- Closes the open end of a robot's wrist barrel, over its electronics.
- 2,400 a year.
- Datum: the barrel's rim, z = 0, on its axis, z outward.
- Barrel: 72 mm outside, 66 mm bore. Inside the bore runs a groove 0.5 mm deep, from 6 to 7.8 mm below the rim.
- A sponge ring of 1.5 mm cord lies in a rebate 1 mm deep at the rim and must be pressed down.
- Wires near the axis stand up to 7 mm above the rim.
- No more than 15 mm high, smooth and rounded, as people work beside it. No screws or tool slots in sight.
- It must come off for service, by a suction lifter. Splashes and knocks.

With no screws allowed, the cap snaps into the barrel's groove, which calls for a tough, springy plastic. PC-ABS is moulded in one piece with its clips.

The shell is 72 mm across to continue the barrel. It rises 11 mm in a shallow dome with a 7 mm rounded edge. The dome is 2 mm thick and leaves 9 mm above the rim for the wires.

Four clips, 10 mm wide and 0.9 to 1 thick, hang 7.6 mm into the bore. Their barbs stand 0.3 mm beyond it. An arm follows the bore's curve for about 12 mm, which puts the middle of its outer face 0.7 mm from the axis that it bends about, where a flat strip would have 0.5. Bent by the barb's 0.3 mm at 6.3 mm from the rim, it is strained by 3 × 0.7 × 0.3 / 6.3² = 1.6 %. PC-ABS takes about 2.5 % in a single snap and 1.5 % in frequent ones, so the cap can come off for service now and then, but not daily. The barbs slope on both sides, so a straight pull releases them.

The clips stand in pairs on two opposite sides, so two slides in the mould form all four. The rim presses the sponge ring from 1.5 to 1 mm.

The model, in CadQuery:

```python
"""Wrist cap."""

import math

import cadquery as cq

CAP_WALL = 2
CLIP_L = 7.6
CLIP_T = 0.9
CLIP_W = 10
CATCH = 6
BARB = 0.3
BARB_RAMP = 0.3  # 45 degrees: a cap goes on with about 35 N, and a suction lifter pulls it off with about 60
WRIST_D = 72
CUP_RIM, CUP_CROWN, CUP_DOME, CUP_CORNER = 44, 55, 120, 7
CUP_MOUTH = 66


def domed(diameter, z0, crown, dome, corner):
    """A barrel about z that ends in a shallow dome."""
    r = diameter / 2
    centre = crown - dome
    angle = math.asin((r - corner) / (dome - corner))  # where the rounded corner meets the dome
    return (
        cq.Workplane("XZ")
        .moveTo(0, z0)
        .lineTo(r, z0)
        .lineTo(r, centre + (dome - corner) * math.cos(angle))
        .tangentArcPoint((dome * math.sin(angle), centre + dome * math.cos(angle)), relative=False)
        .threePointArc((dome * math.sin(angle / 2), centre + dome * math.cos(angle / 2)), (0, crown))
        .close()
        .revolve(360, (0, 0, 0), (0, 1, 0))
    )


def clips(mouth, root):
    """Four snap arms that hang from height root to below a cap's seat at z = 0"""
    r = mouth / 2 - 0.1
    ring = (
        cq.Workplane("XZ")
        .polyline([(r - CLIP_T - 0.015 * (root + CLIP_L), root), (r + 1.5, root), (r + 1.5, 0), (r, 0), (r, 0.1 - CATCH),
                   (mouth / 2 + BARB, -CATCH - BARB_RAMP), (mouth / 2 + BARB, -CATCH - BARB_RAMP - 0.3), (r - 0.15, -CLIP_L), (r - CLIP_T, -CLIP_L)])
        .close()
        .revolve(360, (0, 0, 0), (0, 1, 0))
    )
    foot = CLIP_W - 2 * 20 * math.tan(math.radians(1))  # the arms widen upwards to CLIP_W
    widths = cq.Sketch().push([(mouth / 4, 0), (-mouth / 4, 0)]).trapezoid(foot, 20, 91)
    return ring.intersect(cq.Workplane("YZ").placeSketch(widths).extrude(mouth, both=True))


cap = (
    domed(WRIST_D, 0, CUP_CROWN - CUP_RIM, CUP_DOME, CUP_CORNER)
    .cut(domed(CUP_MOUTH + 0.5, -1, CUP_CROWN - CUP_RIM - CAP_WALL, CUP_DOME - CAP_WALL, CUP_CORNER - CAP_WALL))
    .union(clips(CUP_MOUTH, 4.55))
)

result = cap
```
